A flat carbide blade, 5.6 x 0.63 mm, lies against a half-round seat in a 5 mm shaft. We need the loose pressure piece between blade and clamp screw.

Measure up from the seat's lower end, and outward from the shaft's axis. The seat is 13 mm long. The blade's outer face is at 0.315 mm. A steel ring around the shaft has a window 6.1 mm wide, whose back wall is at 2.3 mm. Through that wall come an M4 set screw at 8.7 mm height and a plain 2.3 mm hole at 4.3 mm. The ring's lower end is at 1.5 mm. A 90° conical lead-in opens it there, 7.8 mm wide at the mouth and centred 1 mm outward of the shaft's axis; it cuts into the plain hole from below.

Blades go in from below and must slide in easily once the screw is loose. The piece must not drop out while there is no blade. It holds the blade against 0.1 N m of steering torque and shakes about 200 times a second. 300 a year.

With the screw loose the piece should back away, yet stay captive. It is 1.585 mm thick, so it can retreat 0.4 mm before it meets the ring's wall.

A peg 2 mm across and 1.8 long stands on its back, in the ring's 2.3 mm hole. With no blade in place the piece can move inward by the blade's 0.63 mm, which leaves the peg's end at 3.07 mm, 0.77 mm past the face of the wall. The ring's lead-in cuts the hole's lowest edge back to 3.25 mm, so the peg does not rest there but hangs on the hole's flanks. At the peg's end they stand about 1 mm apart, too close to let a 2 mm peg through.

It is 5.8 mm wide, which covers nearly the whole blade and leaves 0.3 in the window, and 12.9 long, just short of the seat. The seat's edges lie about 2.5 mm from the axis, so a steering torque of 0.1 N m asks for 100/2.5 = 40 N of clamping, little for an M4 screw. The bevel on the lower edge guides the blade in.

The screw's point and the carbide would both mark soft steel, so it is O1, milled and hardened. Peg, back and outline come first, then the blade's face.

CAD program (CadQuery, mm):

```python
"""Blade clip. Pressure plate. Thinner ones take blades up to 2 thick, which then lie off centre."""

import cadquery as cq

LEAD = 0.5  # lead-in chamfer
THROW = 0.8
STROKE = 2 * THROW
BLADE_L = 25
BLADE_T = 0.63
BLADE_Z = STROKE + 0.7  # height of the blade's point in the tool, at the top of its stroke
SEAT_L = 13
SHAFT_Z = BLADE_Z + BLADE_L - SEAT_L
OPENING_Y1 = 2.3
CLAMP_Z = SHAFT_Z + 1.5
CLIP_W, CLIP_BACK, CLIP_L = 5.8, OPENING_Y1 - 0.4, SEAT_L - 0.1
PEG_D = 2
PEG_H = 1.8
PEG_Z = CLAMP_Z + 2.8

peg = (
    cq.Workplane("ZX", origin=(0, CLIP_BACK, PEG_Z - SHAFT_Z))
    .circle(PEG_D / 2)
    .extrude(PEG_H)
)

clip = (
    cq.Workplane("XY", origin=(0, BLADE_T / 2, 0))
    .box(CLIP_W, CLIP_BACK - BLADE_T / 2, CLIP_L, centered=(True, False, False))
    # bevel on the clip's lower edge, where the blade enters
    .faces("<Y")
    .edges("<Z")
    .chamfer(LEAD)
    .union(peg)
)

result = clip
```
